Two identical circuit boards sit one above the other, held at their four corners. This part keeps them apart. Each board is 1.6 mm thick, with 4.3 mm corner holes in rounded ears of 7 mm diameter.

Heights are from the top of the lower board. Its capacitors reach 16.5 mm, and the wires of its bus plug bend over at 19.5 mm, in a spot where nothing hangs from the upper board. Elsewhere, clipped leads stick out 0.8 mm under the upper board. An M4 screw stands up through each corner and ends at 28.1 mm; a 3.2 mm nut on top of the upper board has to fit fully on it.

The load is the nut's clamping force and a 14 g board. Bare tracks may be close by, so nothing here may conduct. Indoors, 2,000 pieces a year.

The heights leave a narrow choice. The bus wires need more than 19.5 mm. The screw allows 28.1 - 1.6 - 3.2 = 23.3 mm at most. I take 20 mm, which keeps the stack low: the wires clear the upper board by 0.5 mm, and the capacitors clear its clipped leads by 2.7 mm.

Polyamide 6 insulates, so the spacer may touch a track. The part is a plain tube, turned from black bar, and needs no tool of its own.

The bore is 4.3 mm, the same as the boards' holes, so it slides over the standing screw. The outside is 8 mm, which leaves a wall of 1.85 mm under the nut's clamping force and covers the whole ear. The outer edges are broken by 0.2 mm, and one end of the bore has a 0.3 mm lead-in.

The part in build123d (millimetres):

```python
"""Long spacer."""

from build123d import *

M4_HOLE = 4.3
LEAD_IN = 0.3
SPACER_D = 8
LONG_L = 20
SPACER_EDGE = 0.2
ON_BASE = (Align.CENTER, Align.CENTER, Align.MIN)
diameter = SPACER_D
bore = M4_HOLE
length = LONG_L

with BuildPart() as tube:
    Cylinder(diameter / 2, length, align=ON_BASE)
    chamfer(tube.edges().filter_by(GeomType.CIRCLE), SPACER_EDGE)
    with Locations((0, 0, length)):
        CounterSinkHole(bore / 2, bore / 2 + LEAD_IN, counter_sink_angle=90)

result = tube.part
```
